In each plug of a salt-water toy's cell, this part connects a motor lead to the cell's tab. x = 0 is the plug's inner floor, and x runs towards the cell.

Needs:
- Grip a tab that slides in along x and ends at x = 7.3. With its plastic backing it is 4 mm wide and 1.65 mm thick; only one face is metal, and which one differs between the two plugs.
- Come in from behind the floor, through a slot 4.2 × 1.0 mm in it, and stop there. The floor is 1.2 mm thick.
- Ahead of the floor, the room is 4.9 mm high, across the tab's thickness, and 1.3 mm wide. It ends at x = 10.
- Behind the floor is a round space 8.1 mm across, where a 0.8 mm lead is soldered on. Beside the lead, a pin on the plug's cap holds the part against the floor when the tab pushes in.
- Pass 60 mA at 1.2 V with hardly any loss, through many insertions.
- Stand brine splashes.

Yearly need: 200,000.

Either face of the tab may be the metal one, so the part must press on both. A fork standing across the tab does that, and it centres itself.

It is stamped from 0.3 mm phosphor bronze, which springs, conducts and solders, and is nickel plated against brine. The blank is 4.2 mm wide to suit the slot. The tines narrow the gap to 1.35 mm at x = 8.8, well past the tab's end, so each is pushed out by 0.15 mm. They bend over about 7 mm, which keeps strain near 0.3 % and gives roughly 0.75 N. The tips flare to catch the tab and end at x = 9.9, just inside the plug.

One bend, 0.9 mm inside radius, turns up a foot 3.1 mm high. It stops against the floor and gives the lead a flat to be soldered to. The tines' spring lies in the plane of the sheet, so their shape comes straight from the die and needs no forming.

CAD program (CadQuery, mm):

```python
"""Contact. A fork in the plane z = 0, with a foot bent up at x = 0 that the lead is soldered to.

Here x = 0 is the foot's back and the plug's floor lies at x = 0.3, so each x is 0.3 more than in the text above.
"""

from math import cos, radians, sin
import cadquery as cq

CATHODE_T, FABRIC_T, ANODE_T = 0.6, 0.8, 0.5
SQUEEZE = 0.25  # inside the cell, the anode is pressed this far into the fabric that parts it from the cathode
STACK = (CATHODE_T + FABRIC_T - SQUEEZE + ANODE_T) / 2  # half of cathode, fabric and anode together, which is also half the tab's thickness with its backing
CONTACT_T, CONTACT_W, CONTACT_L, CONTACT_FOOT, CONTACT_BEND = 0.3, 4.2, 10.2, 3.1, 0.9
CONTACT_PINCH = 0.15  # each tine is drawn this far into its tab; the fork centres itself and pinches with 0.75 N


def polar(r, angle):
    return r * cos(radians(angle)), r * sin(radians(angle))


def contact_blank():
    """The corners of one half of the fork's outline; x runs from the foot to the tips."""
    touch, jaw = CONTACT_L - 1.1, STACK - CONTACT_PINCH
    return [(CONTACT_L, CONTACT_W / 2), (CONTACT_L, 1.3), (touch + 0.15, jaw), (touch - 0.15, jaw), (touch - 1, 1.6), (2, 1.45)]


bend, half = CONTACT_T + CONTACT_BEND, contact_blank()
fork = (
    cq.Workplane("XY")
    .polyline([(bend, -CONTACT_W / 2), *((x, -y) for x, y in half), *reversed(half), (bend, CONTACT_W / 2)])
    .close()
    .extrude(CONTACT_T)
)

(inner_x, inner_z), (outer_x, outer_z) = polar(CONTACT_BEND, 225), polar(bend, 225)
foot = (
    cq.Workplane("XZ")
    .moveTo(bend, CONTACT_T)
    .threePointArc((bend + inner_x, bend + inner_z), (CONTACT_T, bend))
    .lineTo(CONTACT_T, CONTACT_FOOT)
    .lineTo(0, CONTACT_FOOT)
    .lineTo(0, bend)
    .threePointArc((bend + outer_x, bend + outer_z), (bend, 0))
    .close()
    .extrude(CONTACT_W / 2, both=True)
)

result = fork.union(foot)
```
